This piece carries one end of a tote vehicle on two casters. Datum: vehicle centre line, y toward the end, z from the ground.

Casters seat at z = 100, centred on (±162, 325), with M8 screws from below on 61.5 x 51.5; the wheel can trail 30 mm further out. One may carry 640 N. Posts 25 mm square stand at (±230, 252) on a floor plate at z = 25, and the frame needs bracing between them. From each post an arm of the same tube, 2 mm in the wall, runs outward over the caster seat at x = ±230 to y = 339.5, underside z = 104; it is welded to the post and to this piece. A bumper hoop, top edge z = 50, y = 409.5 to 414.5, needs holding. The skirt's inner face is y = 418.

Threads: M4 for a tray (±121, 276 and 380), scanner (±52, 383), tape sensor (±55, 329) and tag reader (±46, 292); M5 for the band (±107, 400). Cable bushings, 20 mm: (±72, 378) and (72, 284). 300 a year.

One folded sheet can be caster seat, cross member and bumper support together. I laser cut it from 4 mm S235 and fold both legs down.

The inner leg, 435 mm wide, fills the gap between the posts and reaches the floor plate, so it braces the frame. It has two windows of 176 x 36 mm. The outer leg, 316 mm wide, stands at y = 412 to 416, on the hoop's top edge and 2 mm inside the skirt.

The worst bending is at the inner fold with the wheel trailing outward: 640 × 105 = 67 N m. Over half the width, 218 x 4 mm, that is about 115 MPa, without counting the outer leg. The leg can't pass this moment on: beside the windows only 41.5 mm of sheet is left in each half, which would see about 610 MPa, and a 4 mm sheet is too weak in twisting to take it to the posts. The tube arms welded on top do that. Even the whole 67 N m on one arm's section modulus of 1.2 cm³ is about 56 MPa, so the piece must not be loaded before the arms are welded to it.

Four millimetres is too thin for an M8 thread, so the caster holes are 10.5 mm and centre weld nuts on top. The M4 and M5 threads are cut straight into the sheet.

The model, in CadQuery:

```python
"""Caster pad. Carries two casters and a tray; its inner leg is a cross member, its outer leg holds the bumper hoop."""

import cadquery as cq

WIDTH = 500
LENGTH = 840
CORNER = 80
SKIN = 1.5  # sheet of cover, band and door
BAND_INSET = 4
SKIN_PLAY = 2
BAND_TAB_X = 107
SKIRT_T, SKIRT_Z = 2, (20, 112)
BUMPER_LEAD_X = 72
SCANNER_Y = 383
SCANNER_FOOT_X = 52
WELD_NUT_HOLE = 10.5
GROMMET_HOLE = 20
TUBE = 25
FRAME_X, FRAME_Y = WIDTH / 2 - BAND_INSET - SKIN - SKIN_PLAY - TUBE / 2, 252  # corner posts
BASE_Z, BASE_T = SKIRT_Z[0] + SKIRT_T, 3
BASE_TOP = BASE_Z + BASE_T
CROSS_L = 2 * FRAME_X - TUBE
BAND_REACH = SKIN_PLAY + TUBE / 2
PAD_T, PAD_INSET, PAD_LEG_W, PAD_LEG_Z = 4, 12, 316, 50
PAD_WINDOW_AT, PAD_WINDOW = (102, 57), (176, 36)  # in the inner leg
CASTER_X, CASTER_Y = 162, 325  # each swings round 7 clear of the hoop and 8 of the guide sensor
CASTER_H = 100
CASTER_HOLES = (61.5, 51.5)
PAD_TOP = CASTER_H + PAD_T
GUIDE_SCREW_X = 55
GUIDE_FOOT_Y = 329
READER_Y = 292
READER_SCREW_X = 46
GROMMETS = [(-BUMPER_LEAD_X, 378), (BUMPER_LEAD_X, 378), (72, 284)]
SHELF_POSTS = [(x, y) for x in (-121, 121) for y in (276, 380)]


def bent(y, foot, end, t, width):
    """Leg whose middle stands at y, bent at the pad's top towards end; the bend has an inside radius of one thickness."""
    s = 1 if end > y else -1
    face = y - s * t / 2
    return (
        cq.Workplane("YZ")
        .moveTo(face, foot)
        .lineTo(face, PAD_TOP - 2 * t)
        .tangentArcPoint((s * 2 * t, 2 * t))
        .lineTo(end, PAD_TOP)
        .lineTo(end, PAD_TOP - t)
        .lineTo(face + s * 2 * t, PAD_TOP - t)
        .tangentArcPoint((-s * t, -t))
        .lineTo(face + s * t, foot)
        .close()
        .extrude(width / 2, both=True)
    )


t, inner, outer = PAD_T, FRAME_Y - PAD_T / 2, LENGTH / 2 - SKIRT_T - SKIN_PLAY - PAD_T / 2
start = FRAME_Y + TUBE / 2 + 1

pad = (
    cq.Workplane("XY", origin=(0, start, CASTER_H))
    .box(WIDTH - 2 * PAD_INSET, LENGTH / 2 - PAD_INSET - start, t, centered=(True, False, False))
    .edges("|Z and >Y")
    .fillet(CORNER - PAD_INSET)
    .union(bent(inner, BASE_TOP, start + 10, t, CROSS_L))
    .union(bent(outer, PAD_LEG_Z, outer - 20, t, PAD_LEG_W))
)

caster_holes = [
    (s * CASTER_X + i * CASTER_HOLES[0] / 2, CASTER_Y + j * CASTER_HOLES[1] / 2)
    for s in (1, -1)
    for i in (-1, 1)
    for j in (-1, 1)
]
screws = [
    (s * x, y)
    for s in (1, -1)
    for x, y in ((GUIDE_SCREW_X, GUIDE_FOOT_Y), (SCANNER_FOOT_X, SCANNER_Y), (READER_SCREW_X, READER_Y))
]
band_tabs = [(s * BAND_TAB_X, LENGTH / 2 - BAND_INSET - SKIN - BAND_REACH) for s in (1, -1)]
pad = (
    pad.copyWorkplane(cq.Workplane("XY", origin=(0, 0, PAD_TOP)))
    .pushPoints(caster_holes)
    .hole(WELD_NUT_HOLE)
    .pushPoints(GROMMETS)
    .hole(GROMMET_HOLE)
    .pushPoints(SHELF_POSTS + screws)
    .hole(4)  # M4
    .pushPoints(band_tabs)
    .hole(5)  # M5
)

windows = (
    cq.Workplane("XZ", origin=(0, inner, 0))
    .pushPoints([PAD_WINDOW_AT, (-PAD_WINDOW_AT[0], PAD_WINDOW_AT[1])])
    .rect(*PAD_WINDOW)
    .extrude(t, both=True)
    .edges("|Y")
    .fillet(10)
)

result = pad.cut(windows)
```
